- Three of these hold a round amplifier board above the cover of a vacuum capsule. They also connect the capsule's metal to the board's circuit.
- Datum: the cover's outer face. The cover is alloy 625, 3.5 mm thick, with vacuum behind it, and must not be pierced. It offers each post a blind hole 4.0 mm across and 1.8 mm deep, on a 19 mm radius.
- Tallest part under the board: a cup that ends 8 mm above the datum.
- Two signal pins end 13 mm above the datum. They must stand at least 1 mm out of the board, which is 1.6 mm thick.
- The board comes off for service. It has 3.2 mm holes for M3 x 6 screws, each with a 0.8 mm lock washer.
- The capsule is baked at 250 °C before the board goes on; after that it stays at 80 °C.
- 4,500 needed yearly.

The height follows from the neighbours. The cup needs more than 8 mm, and the pins must clear the board by 1 mm, which allows 10.4 mm at most. At 10 mm the cup has 2 mm of air and the pins stand out 1.4 mm.

A foot 3.95 mm across and 1.5 mm long drops into the cover's blind hole and holds the post in place while it is brazed. The hole is 0.3 mm deeper, so the post stands on its 5.8 mm shoulder and not on the foot's end. Brazing seals nothing here; it gives strength and a sure electrical path without piercing the cover.

The screw reaches 6 - 0.8 - 1.6 = 3.6 mm into the post. The M3 thread is 5.5 mm deep, so the screw cannot bottom before it clamps, and the drilling runs on to 7 mm to give the tap room. A wall of 1.4 mm is left round the thread.

The post is turned from 316L, which stands the braze and the bake and needs no plating that could spoil the contact.

The model, in FreeCAD:

```python
"""Board post."""

import FreeCAD as App
import Part
from FreeCAD import Vector

M3 = 3
M3_CORE = 2.5
BRAZE_PLAY = 0.05
POST_D, POST_H, POST_HOLE, POST_FOOT, POST_THREAD, POST_DRILL = 5.8, 10, 4, 1.5, 5.5, 7

foot_d = POST_HOLE - BRAZE_PLAY
post = Part.makeCylinder(POST_D / 2, POST_H)
foot = Part.makeCylinder(foot_d / 2, POST_FOOT, Vector(0, 0, -POST_FOOT))
drill = Part.makeCylinder(M3_CORE / 2, POST_DRILL, Vector(0, 0, POST_H - POST_DRILL))
thread = Part.makeCylinder(M3 / 2, POST_THREAD, Vector(0, 0, POST_H - POST_THREAD))

result = post.fuse(foot).cut(drill).cut(thread).removeSplitter()
Part.show(result)
```
